This body guides three chuck jaws, 120° apart, and the scroll that moves them, on the turning table of a welding positioner. Heights are from the table's top: the table has a 76 mm recess 2.5 mm deep and three M8 threads on a 96 mm circle; a 3 mm ring, 77 mm inside and 130 mm outside, lies on it and retains the scroll with three M4 screws; the scroll (112.08 mm bore, 176 mm outside) turns at 3.1 to 20 mm, its spiral rises to 25 mm, and its levers sweep outward below 15 mm; the jaws are 19.94 mm wide, with 27.4 mm wings at 29 to 35 mm and teeth down to 20.5 mm; a ball oiler, 10 mm across and 8 mm long, is pressed in above the scroll and keeps spatter out. Each jaw grips with 700 N up to 70 mm high, the work weighs up to 50 kg, 200 A passes through, spatter falls on it, and 1,000 are needed a year.

Hub, rim and jaw guides come in one sand casting, which is then turned and milled. Ductile iron conducts the return current and stands the pull of the jaws on their guides: 700 N x 47 mm between grip and teeth tips each jaw with 33 N m.

- **Seat:** a 75.96 mm spigot passes through the ring and 2 mm into the table.
- **Scroll:** it turns directly on a 112 mm hub, oiled through a port above it. The recess ends at 25.3 mm, 0.3 mm over the spiral.
- **Rim:** at 200 mm diameter it is 11.5 mm wide outside the scroll, and it stops at 16 mm, 1 mm above the levers.
- **Jaw ways:** 20 mm wide with a 28 mm T-slot, cut down to 20.2 mm so that the teeth pass over the hub.

Three ribs, 48 mm wide, rise to 41 mm and leave 6 mm lips over the wings. Between them the face stays as cast at 34 mm, which saves iron.

The model, in FreeCAD:

```python
"""Chuck body."""

import math

import FreeCAD as App
import Part
from FreeCAD import Vector

PITCH = {3: 0.5, 4: 0.7, 5: 0.8, 6: 1, 8: 1.25, 10: 1.5}
CORE = {3: 2.5, 4: 3.3, 5: 4.2, 6: 5, 8: 6.8, 10: 8.5}
CLEAR = {3: 3.4, 4: 4.5, 5: 5.5, 6: 6.6, 8: 9, 10: 11}
SPIGOT_L = 2
SPIGOT_PLAY = 0.04
CHUCK_D = 200
CHUCK_BORE = 66
CHUCK_CIRCLE = 96
CHUCK_HUB = 112
CHUCK_SEAT = 21
CHUCK_SPIGOT = 76
KEEPER_T = 3
SKIRT_Z = 16
RECESS_Z = 25.3
FACE_Z = 34
RIB_Z = 41
RIB_W = 48
JAW_W = 20
WAY_FLOOR = 20.2
WING_W = 28
WING_Z = 29
WING_T = 6
SCROLL_D = 176
OILER_R = 73
OILER_D = 10


def polar(r, angle):
    return r * math.cos(math.radians(angle)), r * math.sin(math.radians(angle))


def circle_of(d, count, start=0):
    return [polar(d / 2, start + 360 * k / count) for k in range(count)]


def boss(d, z0, z1, x=0, y=0):
    return Part.makeCylinder(d / 2, z1 - z0, Vector(x, y, z0))


def ring(d0, d1, z0, z1):
    return boss(d1, z0, z1).cut(boss(d0, z0, z1))


def hole(body, d, z0, z1, at=((0, 0),)):
    return body.cut([boss(d, z0, z1, x, y) for x, y in at])


def tapped(body, d, z0, z1, at=((0, 0),)):
    """A blind thread from z0 to z1, drilled two pitches further."""
    body = hole(body, d, z0, z1, at)
    return hole(body, CORE[d], z1, z1 + 2 * PITCH[d], at)


def slot(body, width, z0, z1):
    """A slot from the centre outwards along each way."""
    box = Part.makeBox(CHUCK_D, width, z1 - z0, Vector(0, -width / 2, z0))
    for angle in WAYS:
        body = body.cut(box.rotated(Vector(0, 0, 0), Vector(0, 0, 1), angle))
    return body


CHUCK_SCREWS = circle_of(CHUCK_CIRCLE, 3, 60)
KEEPER_SCREWS = circle_of(CHUCK_CIRCLE, 3, 32)
OILER_AT = polar(OILER_R, -60)
WAYS = (0, 120, 240)


def rib(length, toe, fillet=2):
    """A rib along +x with sloping flanks, rounded into the face of the disc."""
    lean = math.degrees(math.atan2(1, RIB_Z - FACE_Z))
    centre_y = toe + fillet * math.tan(math.radians((90 - lean) / 2))
    centre_z = FACE_Z + fillet

    def on_arc(angle):
        y, z = polar(fillet, angle)
        return Vector(0, centre_y + y, centre_z + z)

    foot, middle, flank = on_arc(270), on_arc(225 + lean / 2), on_arc(180 + lean)
    arc = Part.Arc(foot, middle, flank).toShape()
    lines = Part.makePolygon([
        flank,
        Vector(0, toe - 1, RIB_Z),
        Vector(0, 0, RIB_Z),
        Vector(0, 0, FACE_Z - 5),
        foot,
    ])
    half = Part.Face(Part.Wire([arc] + lines.Edges)).extrude(Vector(length, 0, 0))
    return half.fuse(half.mirror(Vector(0, 0, 0), Vector(0, 1, 0))).removeSplitter()


def chuck_casting():
    """A disc with three raised ribs; the sectors between them stay as cast."""
    r, toe, low = CHUCK_D / 2, RIB_W / 2 + 1, -SPIGOT_L
    one_rib = rib(r + 2, toe)
    ribs = [one_rib.rotated(Vector(0, 0, 0), Vector(0, 0, 1), angle) for angle in WAYS]
    casting = boss(2 * r + 4, low, FACE_Z).multiFuse(ribs).removeSplitter()
    envelope = boss(CHUCK_HUB, low, SKIRT_Z).fuse(boss(2 * r, SKIRT_Z, RIB_Z))
    return casting.common(envelope).removeSplitter()


body = chuck_casting()
body = hole(body, CHUCK_BORE, -SPIGOT_L, RIB_Z)
body = body.cut(ring(CHUCK_SPIGOT - SPIGOT_PLAY, 2 * CHUCK_HUB, -SPIGOT_L, KEEPER_T))
body = body.cut(ring(CHUCK_HUB, SCROLL_D + 1, 0, RECESS_Z))
body = slot(body, JAW_W, WAY_FLOOR, RIB_Z)
body = slot(body, WING_W, WING_Z, WING_Z + WING_T)
body = hole(body, CLEAR[8], 0, FACE_Z, CHUCK_SCREWS)
body = hole(body, 14, CHUCK_SEAT, FACE_Z, CHUCK_SCREWS)
body = tapped(body, 4, KEEPER_T, KEEPER_T + 9, KEEPER_SCREWS)
body = hole(body, OILER_D, RECESS_Z, FACE_Z, [OILER_AT])

result = body.removeSplitter()
Part.show(result)
```
